- Turns a toothed drive belt from its level run up towards a motor pulley. The belt's smooth back runs on this part.
- Belt: 25 mm wide, 3.8 mm thick with its teeth, pulled with up to 250 N and turned through about a right angle.
- Datum is the axle's centre. The belt's back lies 16.45 mm below it and should be pressed down slightly.
- Turns on two 608 bearings (8 × 22 × 7 mm) on an M8 axle. A 12 mm sleeve keeps their inner rings 15 mm apart.
- Side plates stand 31 mm apart, with a 1 mm shim at each inner ring.
- A second, equal roller turns 45 mm away, and a crossbar passes 24 mm below the axle.
- The belt must not wander off. Dusty rooms; 400 a year.

A radius of 16.95 mm presses the belt's back 0.5 mm below its free line, which keeps it in contact. The belt's back needs no teeth, so the roller is a plain turned piece of 6061-T6.

Flanges 38 mm across and 1.5 mm thick leave 26 mm between them, 0.5 mm clear on each side of the belt. They pass the second roller's flanges with 7 mm to spare.

Each end has a 21.99 mm seat, 7 mm deep, that grips a bearing's outer ring. The 18 mm bore between the seats leaves a 2 mm shoulder for each ring and clears the sleeve by 3 mm. The shoulders are 15 mm apart, as the sleeve is long, so the bearings aren't forced sideways. At 29 mm long, the body stays 1 mm clear of each side plate. A 0.4 mm chamfer leads the bearings in.

The part in CadQuery (millimetres):

```python
"""Idler. The origin is the axle's centre, midway along the roller; the axle, level in use, is drawn upright along z."""

import math
import cadquery as cq

BELT_PITCH = 5
DRIVE_TEETH = 22


def tip_radius(teeth):
    return round(teeth * BELT_PITCH / math.pi - 1.14, 1) / 2


DRIVE_R = tip_radius(DRIVE_TEETH)
IDLER_L = 29
IDLER_FLANGE = 38
IDLER_RIM = 1.5
IDLER_BORE = 18
IDLER_BEARING = (8, 22, 7, 12.5)
SEAT_FIT = 0.01  # M7
SLEEVE_L = IDLER_L - 2 * IDLER_BEARING[2]

seat, end = (IDLER_BEARING[1] - SEAT_FIT) / 2, IDLER_L / 2
half = [
    (IDLER_BORE / 2, SLEEVE_L / 2),
    (seat, SLEEVE_L / 2),
    (seat, end - 0.4),
    (seat + 0.4, end),
    (IDLER_FLANGE / 2, end),
    (IDLER_FLANGE / 2, end - IDLER_RIM),
    (DRIVE_R, end - IDLER_RIM),
]
idler = (
    cq.Workplane("XZ")
    .polyline([(r, -z) for r, z in half] + half[::-1])
    .close()
    .revolve(360, (0, 0, 0), (0, 1, 0))
)

result = idler
```
